All six wheels of a pipe crawler are driven through one gear on the middle axle. Depths are measured inward from the side plate's inner face.

- Mesh with a hardened 17-tooth pinion, module 1, at 28.5 mm centres. Its teeth lie at depths 0.3 to 6.8.
- Drive the axle, 9.95 mm in diameter, through a DIN 6885 key 3 mm wide that stands 1.2 mm out of it. The key may be as long as the gear needs.
- Torque 8 N m rated, 10.5 N m at peak, in both directions.
- Room: 43.4 mm across to depth 7.2, then 19 mm across to depth 20.6.
- Must slide on and off the axle at assembly.
- Runs in grease in a dry room. 60 a year.

The centres give 2 × 28.5 − 17 = 40 teeth. I make them 6.5 mm wide, to match the pinion.

The key decides the rest. At 8 N m the axle's surface passes 8/0.005 = 1,600 N. A 6 mm key inside the gear's own width bears on only 3 mm between its round ends: 1,600/(3 × 1.2) = 444 MPa, far too much for a drive that reverses. So the gear gets a hub 17 mm across and 13.5 mm long, which uses the narrow room behind it. An 18 mm key then bears on 15 mm, with 89 MPa rated and 117 MPa at peak. The hub keeps 2.1 mm of steel over the keyway.

42CrMo4 hardens well enough to run with the hardened pinion. The blank is turned hub first and reamed, the keyway broached and the teeth hobbed. After hardening the bore is ground, so that it still slides on.

CAD program (build123d, mm):

```python
"""Driven gear. Takes the torque of all six wheels into the middle axle; its long key bears 90 MPa at the rated 8 N m.
z runs outward along the axle from the crawler's middle; the side plate's inner face is at z = 34, so a depth is 34 - z."""

from math import acos, cos, degrees, hypot, pi, radians, sin, tan
from build123d import *

MODULE, BACKLASH = 1, 0.08      # all spur gears
AXLE_D = 10
KEY = 3
LONG_KEY_L = 18
KEYWAY = 6.4
GEAR_W = 6.5
GEAR_Y = 27.2
DRIVEN_HUB_D, DRIVEN_HUB_Y = 17, GEAR_Y + GEAR_W - LONG_KEY_L - 2
DRIVEN_TEETH = 40
DOWN = (Align.CENTER, Align.CENTER, Align.MAX)
CUT = Mode.SUBTRACT


def polar(r, angle):
    return r * cos(radians(angle)), r * sin(radians(angle))


def polygon(points):
    """A polygon's face; a corner with a third number is rounded to that radius."""
    if sum(p[0] * q[1] - q[0] * p[1] for p, q in zip(points, points[1:] + points[:1])) < 0:
        points = points[::-1]
    face = Face(Wire.make_polygon([p[:2] for p in points]))
    for p in points:
        if len(p) > 2:
            face = face.fillet_2d(p[2], [face.vertices().sort_by_distance((*p[:2], 0))[0]])
    return face


def outline(points, mode=Mode.ADD):
    add(polygon(points), mode=mode)


def window(u0, u1, v0, v1, r=0, mode=Mode.ADD):
    """Sketches a rectangle between its edges."""
    with Locations(((u0 + u1) / 2, (v0 + v1) / 2)):
        size = abs(u1 - u0), abs(v1 - v0)
        RectangleRounded(*size, r, mode=mode) if r else Rectangle(*size, mode=mode)


def drill(places, d, depth, lead=0):
    """Holes down from each place, with a lead-in chamfer if one is given."""
    with Locations(*places):
        Cylinder(d / 2, depth, align=DOWN, mode=CUT)
        if lead:
            Cone(d / 2, d / 2 + lead, lead, align=DOWN, mode=CUT)


def turned(profile, axis="Z", mode=Mode.ADD):
    """Revolves (radius, length) points; a corner with a third number is chamfered by that much."""
    points = []
    for before, p, after in zip(profile[-1:] + profile, profile, profile[1:] + profile[:1]):
        for q in (before, after) if len(p) > 2 else ():
            f = p[2] / hypot(q[0] - p[0], q[1] - p[1])
            points.append((p[0] + (q[0] - p[0]) * f, p[1] + (q[1] - p[1]) * f))
        points += [p] * (len(p) == 2)
    with BuildSketch(Plane.XZ if axis == "Z" else Plane.XY) as section:
        outline(points if axis == "Z" else [p[::-1] for p in points])
    revolve(section.sketch, Axis.Z if axis == "Z" else Axis.X, mode=mode)


def half_tooth(teeth, module, r, backlash=BACKLASH):
    """Half the angle that an involute tooth spans at radius r."""
    involute = lambda a: tan(a) - a
    base = teeth * module / 2 * cos(radians(20))
    return degrees((pi / 2 - backlash / module) / teeth + involute(radians(20)) - involute(acos(min(1, base / r))))


def gear(teeth, start, width):
    """Involute spur teeth along z, the first one on +x."""
    pitch = teeth * MODULE / 2
    root, tip = pitch - 1.25 * MODULE, pitch + MODULE
    foot = max(root, pitch * cos(radians(20)))
    with BuildSketch(Plane.XY.offset(start)) as wheel:
        with BuildLine():
            for k in range(teeth):
                point = lambda r, way, tooth=k: polar(r, 360 / teeth * tooth + way * half_tooth(teeth, MODULE, r))
                for way in (-1, 1):
                    ThreePointArc(point(foot, way), point((foot + tip) / 2, way), point(tip, way))
                    if foot > root:
                        Line(point(root, way), point(foot, way))
                Line(point(tip, -1), point(tip, 1))
                Line(point(root, 1), point(root, -1, k + 1))
        make_face()
    extrude(wheel.sketch, width)


def keyed_bore(start, end):
    drill([Pos(0, 0, end)], AXLE_D, end - start, 0.3)
    with BuildSketch(Plane.XY.offset(start)) as keyway:
        window(0, KEYWAY, -KEY / 2, KEY / 2)
    extrude(keyway.sketch, end - start, mode=CUT)


with BuildPart() as wheel:
    gear(DRIVEN_TEETH, GEAR_Y, GEAR_W)
    turned([(0, DRIVEN_HUB_Y), (DRIVEN_HUB_D / 2, DRIVEN_HUB_Y, 0.3), (DRIVEN_HUB_D / 2, GEAR_Y), (0, GEAR_Y)])
    keyed_bore(DRIVEN_HUB_Y, GEAR_Y + GEAR_W)

result = wheel.part
```
